One side of a processor cooler's fin field has to make way for two fixing screws. Design the fin section that stands between them.

Measure from the centre of the base plate's top face, x along the air flow, y across. The section starts at y = 30.55 mm and must stay inside the plate's edge at 47.5 mm, where the duct wall runs. The screws stand at (±37.5, 37.5) mm and carry 8 mm washers, which can shift 0.4 mm.

At its inner side is a section of 0.4 mm fins, 20.8 mm high at a pitch of 2.35 mm. That section offers four tongues, 1 mm wide, at x = ±27 mm along the top and bottom edges, to be clinched behind the first fin here. Nothing follows on the outer side, which is exposed to handling.

The plate is nickel-plated aluminium; the joint to it must conduct heat and be made below 200 °C. Make 50,000 a year.

The washers decide the length. With their play they reach in to x = 33.1 mm, so fins of 65.5 mm, ending at 32.75 mm, keep 0.35 mm clear at worst.

Keeping the neighbour's pitch of 2.35 mm, seven fins take 16.45 mm and end at y = 47.0 mm, inside the plate's edge. They are 0.4 mm aluminium 1050, cut, folded and locked in a progressive die and nickel-plated for soldering. Each foot reaches the next fin, which sets the pitch and gives the solder a broad face. Windows at x = ±27 mm take the neighbour's tongues, and the same lock repeats from fin to fin.

The seventh fin has nothing to lock to. It has no tongues, and its top flanges are turned down flat against its back, on both sides of the clinched tongues, so no loose tabs stick out to catch. Its foot stays at full width for the solder. The upper corners are rounded to 2 mm.

The model, in CadQuery:

```python
"""Rear fins, on the plate's +y side.

The origin lies on the plate's top face at the brief's x = 0, y = 30.55 mm.
Here x runs against the air flow, y up and z outward, from fin to fin.
"""

import cadquery as cq

FIN_T, FIN_H, PITCH = 0.4, 20.8, 2.35
SHORT_L = 65.5
FIN_R = 2                                             # upper corners
SHORT_COUNT = 7
FOOT_GAP, GAP_H = (11, 14), 0.2                       # the foot is parted here, on both sides
FOLD_R, RELIEF = 0.2, 0.6                             # the top flanges' fold, and the notches beside it
CHANNEL = PITCH - FIN_T
LOCK_X, LOCK_W = 27, 6
WINDOW_W, WINDOW_H, WINDOW_L = 1.2, 1.1, 1.5          # across, into the fin, along the flange
TONGUE_W, TONGUE_SINK = 1, 0.2                        # its root is pressed half through the flange
HOOK = 0.6                                            # its end laps the fin beyond the window
ON_EDGE = (True, False, False)


def both_sides(spans):
    """Spans along x and their mirror images, from left to right."""
    return sorted(spans + [(-b, -a) for a, b in spans])


FOOT_SPANS = both_sides([(FOOT_GAP[1], SHORT_L / 2)]) + [(-FOOT_GAP[0], FOOT_GAP[0])]
FLANGES, WINDOWS = (both_sides([(LOCK_X - width / 2, LOCK_X + width / 2)]) for width in (LOCK_W, WINDOW_W))
RELIEFS = [span for a, b in FLANGES for span in ((a - RELIEF, a), (b, b + RELIEF))]


def strips(spans, y, height):
    """Rectangles that stand on y, one for each span."""
    row = cq.Workplane("XY")
    for a, b in spans:
        row = row.moveTo((a + b) / 2, y + height / 2).rect(b - a, height)
    return row


def folded_fin(last=False):
    """A fin whose foot and top flanges reach the next one."""
    fin = (
        cq.Workplane("XY")
        .box(SHORT_L, FIN_H, FIN_T, centered=ON_EDGE)
        .edges("|Z and >Y")
        .fillet(FIN_R)
        .cut(strips(both_sides([FOOT_GAP]), 0, GAP_H).extrude(FIN_T))
        .cut(strips(RELIEFS, FIN_H - RELIEF, RELIEF).extrude(FIN_T))
        .union(strips(FOOT_SPANS, 0, FIN_T).extrude(PITCH))
    )
    if last:                                          # its flanges lie turned down beside the tongues, not cropped
        halves = [span for (a, b), (c, d) in zip(FLANGES, WINDOWS) for span in ((a, c), (d, b))]
        fin = fin.union(strips(halves, FIN_H - CHANNEL, CHANNEL).extrude(2 * FIN_T))
    else:
        fin = fin.union(strips(FLANGES, FIN_H - FIN_T, FIN_T).extrude(PITCH))
    return (
        fin.edges("|X and <Z and >Y")
        .filter(lambda edge: abs(edge.Length() - LOCK_W) < 0.01)
        .fillet(FOLD_R)
    )


def tongues():
    """A fin's four tongues, from the tips of its foot and flanges round the back of the next fin."""
    root = cq.Workplane("XY", origin=(LOCK_X, TONGUE_SINK, WINDOW_L)).box(
        WINDOW_W, FIN_T, PITCH - WINDOW_L, centered=ON_EDGE
    )
    bend_r = 1.5 * FIN_T
    hook = (
        cq.Workplane("YZ", origin=(LOCK_X, 0, 0))
        .moveTo(TONGUE_SINK, PITCH)
        .vLine(2 * FIN_T - bend_r)
        .tangentArcPoint((bend_r, bend_r))
        .hLineTo(WINDOW_H + HOOK)
        .vLine(-FIN_T)
        .hLineTo(TONGUE_SINK + FIN_T)
        .vLineTo(PITCH)
        .close()
        .extrude(TONGUE_W / 2, both=True)
    )
    return (
        root.union(hook)
        .mirror("XZ", (0, FIN_H / 2, 0), union=True)
        .mirror("YZ", union=True)
    )


def locked_fin(last=False):
    fin = folded_fin(last)
    for y in (0, FIN_H - WINDOW_H):
        fin = fin.cut(strips(WINDOWS, y, WINDOW_H).extrude(PITCH))
    if not last:
        fin = fin.union(tongues())
    return fin


fins = [locked_fin()] * (SHORT_COUNT - 1) + [locked_fin(last=True)]

pack = fins[0]
for i, fin in enumerate(fins[1:], start=1):
    pack = pack.union(fin.translate((0, 0, i * PITCH)))

result = pack
```
